A lever 2 mm thick, with a slot 2.05 mm wide, pushes and pulls a gripper's jaw slide through this pin, with up to 95 N across it, while the pin slides along the greased slot. The slide has a seat 1.98 mm in diameter and 3.2 mm deep, with a 0.25 mm chamfer at its mouth and a drilled hole 1.8 mm in diameter running on 0.6 mm below its bottom; measured from the face round that seat, the lever lies from 0.1 to 2.1 mm away and a ground wall passes at 4.2 mm. Nothing else keeps the lever on the slide before its shaft is fitted, and there is no space for a clip. The yearly number is 2,000.

The load acts in the lever's middle, 1.35 mm from where the seat begins to grip, so the 2 mm shank sees 95 × 1.35 / 0.785 = 163 MPa. Strength is easy, and wear in the slot decides the material: 100Cr6, turned, hardened and ground on the shank.

The shank is 5.4 mm long. When its end meets the bottom of the seat, the head stands 2.2 mm from the slide's face and leaves the lever 0.1 mm on each side, so the fitter needs no gauge. The press fit is 0.02 mm.

The head is 3.2 mm across, too wide for the slot, so it holds the lever on during assembly. At 1.8 mm high it ends 0.2 mm from the passing wall. Even if the press fit let go, the pin could creep only 0.2 mm out of a 3.2 mm seat. The tip has a slight taper to start it straight, but its end stays 1.9 mm across, so that it lands on the ledge round the 1.8 mm hole.

The part in build123d (millimetres):

```python
"""Slide pin. The shank runs down from the head, which stands on z = 0."""

from build123d import *

LEAD_IN = 0.3
PIN_D = 2
SLIDE_PIN_L, PIN_HEAD_D, PIN_HEAD_H = 5.4, 3.2, 1.8  # its head keeps the lever on, and runs so near the guide's wall that it can't come out
DOWEL_CHAMFER = 0.1

shank, head = PIN_D / 2, PIN_HEAD_D / 2
with BuildPart() as pin:
    with BuildSketch(Plane.XZ):
        Polygon((0, -SLIDE_PIN_L), (shank - DOWEL_CHAMFER / 2, -SLIDE_PIN_L), (shank, LEAD_IN - SLIDE_PIN_L), (shank, 0),
                (head, 0), (head, PIN_HEAD_H), (0, PIN_HEAD_H), align=None)
    revolve(axis=Axis.Z)

result = pin.part
```
